- Middle rod on the left half of a camera car's bumper, between a centre plate and the outer hoop.
- Datum: centre of an 8 mm hole, at the inner face of the 6.35 mm aluminium plate; distances run outward, square to the plate.
- The outer hoop is a 7.94 mm rod. At this height its axis is 74.5 mm out and 13.5 mm nearer the car. It leans outward toward the top by 25 degrees from upright.
- Two short struts meet the rail from above and below, about 22.5 mm out, where it must still run straight out.
- All joints are permanent.
- People lift the loaded car by the bumper, often with a jerk: about 40 N on this rod's outer end, besides knocks on posts.
- 400 a year.

As a cantilever the rod sees 40 N x 68 mm = 2.7 N m at the plate. In 7.94 mm round bar that is 55 MPa; in 6.35 mm it would be 108 MPa, about what this alloy holds beside a weld. So I take the larger bar, which also fits the 8 mm hole.

It is welded at every joint, and it has to be bent cold first. 6061 in the T4 temper bends without cracking and welds well.

The rod starts 1 mm inside the plate's inner face, leaving a step for the weld. It runs straight past the struts, then turns 17 degrees toward the car, 30.5 mm out, on a 12 mm radius. A single bend is quick on a simple former.

The outer end is milled flat at 25 degrees, to match the hoop's lean. It then touches the hoop along a line, and from there a groove opens to 4 mm at each side of the rod. The weld has to fill both grooves.

CAD program (CadQuery, mm):

```python
"""Left rail. The origin is the corner of its bend, 30.5 mm out from the datum; x runs out along the leg beyond the bend, z up."""

from math import atan2, cos, degrees, radians, sin, tan
import cadquery as cq

ROD_D = 7.938
CHEEK_X = 27.5
RAIL_Z = (125, 145, 165)
BEND_X = 58
SWEEP = 17
ROD_BEND = 12
ROD_START, WING_TOP, WING_FOOT = CHEEK_X + 1, 111, 93
WING_LEAN = degrees(atan2((WING_TOP - WING_FOOT) / cos(radians(SWEEP)), RAIL_Z[2] - RAIL_Z[0]))
RAIL_REACH = ((WING_TOP + WING_FOOT) / 2 - BEND_X) / cos(radians(SWEEP))  # from its bend to the outer hoop's axis

inward = cq.Vector(-cos(radians(SWEEP)), sin(radians(SWEEP)), 0)
start = inward * (BEND_X - ROD_START)
setback = ROD_BEND * tan(radians(SWEEP / 2))  # from the corner to each end of the bend

RAIL_PATH = (
    cq.Workplane("XY")
    .moveTo(start.x, start.y)
    .lineTo(inward.x * setback, inward.y * setback)
    .tangentArcPoint((setback, 0), relative=False)
    .lineTo(RAIL_REACH, 0)
)

side = 1

wing_cut = (
    cq.Workplane("XY")
    .box(ROD_D, 20, 20)
    .rotate((0, 0, 0), (0, 1, 0), side * WING_LEAN)
    .translate((RAIL_REACH, 0, 0))
)

result = (
    cq.Workplane(cq.Plane(origin=start, xDir=(0, 0, 1), normal=inward * -1))
    .circle(ROD_D / 2)
    .sweep(RAIL_PATH)
    .cut(wing_cut)
)
```
